This pinion sits on a servo motor and drives the shaft that tilts a robot's wrist. Distances are from the motor's flange face.

- Motor shaft: Ø22 from a shoulder at 6 to its end at 42, with a key 6 wide that stands 1.5 proud, and an M8 thread in the end.
- Mating gear: module 2, 49 teeth, 20° pressure angle, 18 wide, from 54 to 72; centre distance 91 mm.
- The pinion goes in with the motor, through an opening of Ø96.
- Torque 11.5 N m steady, 29 N m peak, both ways, at up to 3,500 rpm, in grease.
- It must run quietly and with little backlash.
- One per robot, 1,500 a year.

The centre distance leaves no choice of teeth: 91 − 49 = 42 at module 2. Their tip circle of Ø88 passes the Ø96 opening.

The mating gear starts 12 mm beyond the end of the motor's shaft. So the pinion has a hub of Ø38, 47 long, that carries the teeth out to it. The teeth are 20 wide, from 53 to 73, and overlap the gear by 1 mm on each side. The Ø22 bore runs right through, with a keyway. An M8 screw and a washer on the far end pull the hub against the shaft's shoulder.

At peak the teeth carry only 29/0.042 = 690 N. Speed matters more: the pitch circle runs at 15 m/s. So the blank is turned from 16MnCr5, broached, hobbed with stock on the flanks and case-hardened. The bore is ground, and the flanks are ground outside to ISO 1328 grade 5.

The part in CadQuery (millimetres):

```python
"""Bend pinion. z = 0 is the hub's end on the shaft's shoulder, 6 from the motor's flange face; +Z points away from the motor."""

import math
import cadquery as cq

MODULE, TEETH, WIDTH = 2, 42, 20
BORE = 22
HUB_D, HUB_END = 38, 47
BACKLASH = 0.15
EDGE = 0.5
KEY = (6, 4, 2.5)  # DIN 6885-3: width, height, seat depth

END = HUB_END + WIDTH


def polar(radius, angle):
    return radius * math.cos(math.radians(angle)), radius * math.sin(math.radians(angle))


def half_tooth(module, teeth, radius, backlash):
    """Half the angle that a 20 degree involute tooth spans at that radius."""
    involute, pressure = lambda a: math.tan(a) - a, math.radians(20)
    base = module * teeth / 2 * math.cos(pressure)
    return math.degrees((math.pi * module / 2 - backlash) / (module * teeth) + involute(pressure) - involute(math.acos(min(base / radius, 1))))


def tooth_gaps():
    """The gaps of a spur gear that has a tooth on +X."""
    pitch, step = MODULE * TEETH / 2, 360 / TEETH
    root, tip = pitch - 1.25 * MODULE, pitch + 1.2 * MODULE
    base, corner = pitch * math.cos(math.radians(20)), 0.38 * MODULE
    lean = math.acos(min(base / (root + corner), 1))
    low = root + corner * (1 - math.sin(lean))
    floor = half_tooth(MODULE, TEETH, low, BACKLASH) + math.degrees(corner * math.cos(lean) / root)

    # half of a gap that is centred on +X, mirrored
    foot = polar(root, step / 2 - floor)
    flank = [polar(r, step / 2 - half_tooth(MODULE, TEETH, r, BACKLASH)) for r in (low, (low + tip) / 2, tip)]
    gap = (
        cq.Workplane("XY", origin=(0, 0, HUB_END))
        .moveTo(foot[0], 0)
        .lineTo(*foot)
        .tangentArcPoint(flank[0], relative=False)
        .threePointArc(flank[1], flank[2])
        .lineTo(flank[2][0], 0)
        .mirrorX()
        .extrude(WIDTH)
        .val()
    )
    return cq.Workplane("XY").polarArray(0, step / 2, 360, TEETH).eachpoint(lambda loc: gap.moved(loc))


# hub and toothed blank, bored, with their edges chamfered
bore_r, hub_r, tip_r = BORE / 2, HUB_D / 2, MODULE * (TEETH + 2) / 2
blank = (
    cq.Workplane("XZ")
    .polyline([
        (bore_r + EDGE, 0),
        (hub_r - EDGE, 0),
        (hub_r, EDGE),
        (hub_r, HUB_END),
        (tip_r - EDGE, HUB_END),
        (tip_r, HUB_END + EDGE),
        (tip_r, END - EDGE),
        (tip_r - EDGE, END),
        (bore_r + EDGE, END),
        (bore_r, END - EDGE),
        (bore_r, EDGE),
    ])
    .close()
    .revolve(360, (0, 0, 0), (0, 1, 0))
)

keyway_top = BORE / 2 + KEY[1] - KEY[2] + 0.15
keyway = cq.Workplane("XY").box(keyway_top, KEY[0], END, centered=(False, True, False))

result = blank.cut(keyway).cut(tooth_gaps())
```
